Behind the cleaning robot a wiper takes the dirty water off the glass. This is its flexible edge, a wear part that the owner changes himself.

It is clamped to a steel bar 1,024 mm long, whose mounting face leans 36° from upright, foot trailing. Datum is the row of six M5 screws, 184 mm apart and centred on the bar. Where they leave the mounting face they are 50.5 mm above the glass. The bar ends 16 mm below the row. A clamp strip 30 mm wide, centred on the row, presses from behind. Each screw carries a spacer, 8 mm in diameter and 4 mm long, which sets the gap between bar and strip.

As drawn the edge just touches. In use the bar goes up to 10 mm lower, and the edge must bend without scratching. Panels are hot in the sun. One a robot, 300 a year.

Silicone stays soft on hot glass and in sunlight, and it does not scratch. The blade is a plain strip cut from 5 mm sheet, so a new one needs no mould.

The clamp gap is 4 mm at the screws, so there the sheet is squeezed by a fifth. The clamp strip is only 2 mm steel and bows between them: against silicone of about 3 MPa the squeeze dies out some 70 mm from a screw, and midway, at 92 mm, the strip merely lies against the sheet. That still holds it: with the bar 10 mm lower the edge is bent back about 10 / sin 36° = 17 mm, and pushes with only some 3 × 3 × 10.4 × 17 / 46.4³ = 0.016 N per mm of length. The six holes are 8.5 mm, to pass the spacers and not just the screws; the spacers stop anyone from crushing the blade.

At 36° the glass is 50.5 / cos 36° = 62.4 mm below the screw row. The strip goes 16 mm above the row, 1 mm past the clamp, which makes it 78.4 mm high. About 46 mm hangs free below the bar, and this part bends back when the bar is set lower.

The ends are square and the holes symmetrical, so a blade with a worn front edge can be turned round to use its other one.

CAD program (CadQuery, mm):

```python
"""Squeegee blade."""

import math
import cadquery as cq

SQUEEGEE_X = 512
SQUEEGEE_T = 2
BAR_KNEE = 72
TRAIL = 36
BLADE_T = 5
BLADE_START = 12
BLADE_SCREW_S = 28
BLADE_SPACER = (5.3, 8, 4)  # bore, outside, length: the blade is squeezed by a fifth
BLADE_END = BAR_KNEE / math.cos(math.radians(TRAIL))
BLADE_SCREW_X = [184 * (k - 2.5) for k in range(6)]

y0 = BLADE_SCREW_S - BLADE_END - SQUEEGEE_T * math.tan(math.radians(TRAIL))
y1 = BLADE_SCREW_S - BLADE_START

result = (
    cq.Workplane("XY")
    .center(0, (y0 + y1) / 2)
    .rect(2 * SQUEEGEE_X, y1 - y0)
    .extrude(BLADE_T)
    .workplane(origin=(0, 0, 0))
    .pushPoints([(x, 0) for x in BLADE_SCREW_X])
    .circle((BLADE_SPACER[1] + 0.5) / 2)
    .cutThruAll()
)
```
